- Lifts one corner of a camera quadcopter, turning clockwise as seen from above.
- Size class: 254 mm across, 114 mm pitch.
- Datum: the rotor's axis and the flat seat under the propeller, 16 mm across, with serrations that drive it.
- A 5 mm shaft stands 15.5 mm above the seat. A lock nut 6.6 mm high, with a flange 11.8 mm across, clamps the hub and must engage fully.
- The motor's top lies 0.8 mm below the seat at 8 mm radius, and 2.4 mm below it at 18 mm. The blades must clear it.
- Load: 40 N of thrust and 0.62 N m at 15,000 rpm.
- Outdoors, with dust and the odd twig.
- 10,000 a year, plus spares.

Three blades share the thrust, about 13 N each. Taken at 90 mm radius, this bends the blade by about 0.97 N m at 17 mm radius, where it is 15.5 mm wide and, square to its 29° slope, 2.8 mm thick. As a rectangle that section sees 48 MPa in bending. At 15,000 rpm the 3.4 g of blade outside it, centred at 58 mm radius, also pulls with about 490 N, which adds 16 MPa over the aerofoil's 31 mm². Moist glass-filled nylon breaks at about 110 MPa, 1.7 times the sum of 64 MPa, and can be moulded in numbers. The real aerofoil is weaker in bending and may use up most of that margin, so a spin test must confirm it.

The chord grows to 20.5 mm at 48 mm radius and falls to 1.8 mm at the tip. Toward the hub the blade thickens to 4.9 mm and flattens. Its trailing edge dips 1.2 mm below the seat at 25 mm radius, outside the motor. The edges are 0.5 mm blunt, so that the mould fills.

The hub is 17 mm across and 7.5 mm high, which leaves the nut its full thread. Three pockets between the blades keep its walls near 2 mm, and a solid 5 mm spoke stands behind each root.

The model, in CadQuery:

```python
"""Propeller CW."""

import math
import cadquery as cq

DRAFT, LEAST_DRAFT = 1, 0.6  # of the mouldings
LEAST_SLOPE = math.tan(math.radians(LEAST_DRAFT))
BLADES, PROP_PITCH, ROOT_ANGLE, BLEND_R = 3, 114, 29, 15  # inside BLEND_R the root thickens and flattens into the hub
HUB_D, HUB_H, HUB_BORE = 17, 7.5, 5.1
POCKET_RADII, POCKET_RIB, POCKET_DEPTH, POCKET_R = (4.5, 6.5), 5, 5.5, 0.9  # pockets lie between the blades, and a solid spoke behind each root
BLADE_ROWS = [(5, 13, 4.9, 0.6, 6), (11, 13.4, 3.9, 0.2, 5.4), (17, 15.5, 3.2, -0.7, 6), (25, 18, 2.8, -1.2, 7), (35, 19.5, 2.6, -0.7, 8), (48, 20.5, 2.3, 0.2, 8.5), (64, 20, 2, 0.9, 8),
              (82, 17.5, 1.7, 1.5, 6.6), (100, 13, 1.4, 1.9, 4.6), (114, 8.6, 1.1, 2.1, 2.4), (122, 5, 0.9, 2.1, 0.5), (127, 1.8, 0.7, 2.1, -1.2)]
AEROFOIL = [(0, 0, 0), (0.25, 0.62, 0.1), (0.5, 1, 0.1), (0.72, 1.03, 0.03), (0.9, 0.7, 0), (1, 0.15, 0.15)]
EDGE_LAND = 0.5  # blunt edges, so that the mould fills


def sector(radii, angle, rib, corner):
    """A piece of a ring about +x, less half a rib along each side."""
    inner, outer = radii
    (xi, yi), (xo, yo) = (
        (r * math.cos(a), r * math.sin(a))
        for r, a in ((r, math.radians(angle / 2) - math.asin(rib / 2 / r)) for r in radii)
    )
    return (
        cq.Sketch()
        .segment((xi, -yi), (xo, -yo))
        .arc((xo, -yo), (outer, 0), (xo, yo))
        .segment((xo, yo), (xi, yi))
        .arc((xi, yi), (inner, 0), (xi, -yi))
        .assemble()
        .vertices()
        .fillet(corner)
        .reset()
    )


def blade_faces(row, hand):
    """Points (y, z) of the upper and the lower face at one station, from the trailing edge to the leading edge."""
    radius, chord, thickness, height, lead = row
    angle = min(math.atan(PROP_PITCH / (2 * math.pi * radius)), math.radians(ROOT_ANGLE) * min(1, radius / BLEND_R))
    run, rise, crown = chord * math.cos(angle), chord * math.sin(angle), thickness - EDGE_LAND
    upper = [(hand * (lead - run + s * run), height + s * rise + EDGE_LAND + top * crown) for s, top, _ in AEROFOIL]
    lower = [(hand * (lead - run + s * run), height + s * rise + bottom * crown) for s, _, bottom in AEROFOIL]
    return upper, lower


def blade_curve(radius, points):
    return cq.Edge.makeSpline([cq.Vector(radius, y, z) for y, z in points], parameters=[s for s, _, _ in AEROFOIL])


hand = -1

sections = []
for row in BLADE_ROWS:
    upper, lower = (blade_curve(row[0], face) for face in blade_faces(row, hand))
    sections.append(cq.Wire.assembleEdges([
        upper,
        cq.Edge.makeLine(upper.endPoint(), lower.endPoint()),
        lower,
        cq.Edge.makeLine(lower.startPoint(), upper.startPoint()),
    ]))
blade = cq.Workplane(obj=cq.Solid.makeLoft(sections))

part = (
    cq.Workplane("XZ")
    .polyline([
        (-HUB_BORE / 2, 0),
        (-HUB_D / 2, 0),
        (-HUB_D / 2 + HUB_H * LEAST_SLOPE, HUB_H),
        (-HUB_BORE / 2, HUB_H),
    ])
    .close()
    .revolve(360, (0, 0), (0, 1))
)
for i in range(BLADES):
    part = part.union(blade.rotate((0, 0, 0), (0, 0, 1), i * 360 / BLADES))

pocket = (
    cq.Workplane("XY", origin=(0, 0, HUB_H))
    .placeSketch(sector(POCKET_RADII, 360 / BLADES, POCKET_RIB, POCKET_R))
    .extrude(-POCKET_DEPTH, taper=DRAFT)
)
for i in range(BLADES):
    part = part.cut(pocket.rotate((0, 0, 0), (0, 0, 1), (i + 0.5) * 360 / BLADES))

result = part
```
